Water and dust must be kept out of the lining of a busway where a steel wall, 92 mm wide, 50 mm high and 2 mm thick, stands inside a shell 100 mm wide and 54 mm high. At the shell's two upper corners the side sheets bend outwards at a 5 mm radius under the flat cover, and sealant fills the grooves that this leaves. The gap is 4 mm at both sides and above; behind the wall there are 3 mm to the lining and a channel 44 mm wide and 30 mm high, and in front a 2 mm base plate as wide as the wall runs out at its foot, with 25 mm free before the next part. The shell is closed onto this part from the sides and above, service is warm and a fire may follow; 4,000 are needed yearly.

The seal has to stay put while the shell closes on it, so it is a cap that drops over the wall from above, with a 3 mm lip hooked behind. Silicone suits the warmth, in a grade that turns to ceramic in a fire.

The walls are 4 mm and just fill the gap. A bead 4 mm wide and 1 mm high runs round both sides and the top, in line with the steel wall. There the shell squeezes 5 mm of rubber to 4 mm, or 20%, against a firm edge. The bead cannot fill the grooves at the shell's corners, so the sealant in them must run on across it.

The cap is 24 mm long, with a closed front that has a 2 mm slot at its foot for the base plate. All its hollows open at the foot, so a two-part compression mould parts there without undercuts.

The part in build123d (millimetres):

```python
"""End seal."""

from build123d import *

STANDING = Align.CENTER, Align.MIN
SHELL = SHELL_T, SHELL_R = 2.5, 2.5  # sheet and inside bend radius
BODY_H = 275
SIDE_H = BODY_H - 2 * SHELL_T
BAR_H = 150
WRAP_T = 1  # ten layers of mica tape
EDGE_MICA_T = 3
PAD_ROOM = 2
CORE = CORE_T, CORE_R = 2, 3
CORE_H = BAR_H + 2 * (WRAP_T + EDGE_MICA_T + PAD_ROOM)
LINING_W = 100
SEAL_L, SEAL_H = 24, (SIDE_H - CORE_H) / 2
SEAL_WALL, SEAL_LIP, BEAD_W, BEAD_H = 4, 3, 4, 1  # the shell squeezes wall and bead 20% onto the steel wall's edge
BLOCK_W = LINING_W - 2 * SEAL_WALL
BLOCK_H = SEAL_H - SEAL_WALL


def seal_body():
    with BuildPart() as body:
        with BuildSketch(Plane.YZ):
            Rectangle(LINING_W, SEAL_H, align=STANDING)
        extrude(amount=SEAL_L)
        with BuildSketch(Plane.YZ.offset(SEAL_LIP + CORE_T / 2)):
            Rectangle(LINING_W + 2 * BEAD_H, SEAL_H + BEAD_H, align=STANDING)
        extrude(amount=BEAD_W / 2, both=True)
    return body.part


with BuildPart() as seal:  # a cap over the steel wall, with a lip that hooks behind it
    add(seal_body())
    with BuildSketch(Plane.YZ.offset(SEAL_LIP)):
        Rectangle(BLOCK_W, BLOCK_H, align=STANDING)
    extrude(amount=SEAL_L - SEAL_LIP - SEAL_WALL, mode=Mode.SUBTRACT)
    with BuildSketch(Plane.YZ):
        Rectangle(BLOCK_W - 2 * SEAL_LIP, BLOCK_H - SEAL_LIP, align=STANDING)
    extrude(amount=SEAL_LIP, mode=Mode.SUBTRACT)
    with BuildSketch(Plane.YZ.offset(SEAL_L)):
        Rectangle(BLOCK_W, CORE_T, align=STANDING)
    extrude(amount=-SEAL_WALL, mode=Mode.SUBTRACT)

result = seal.part
```
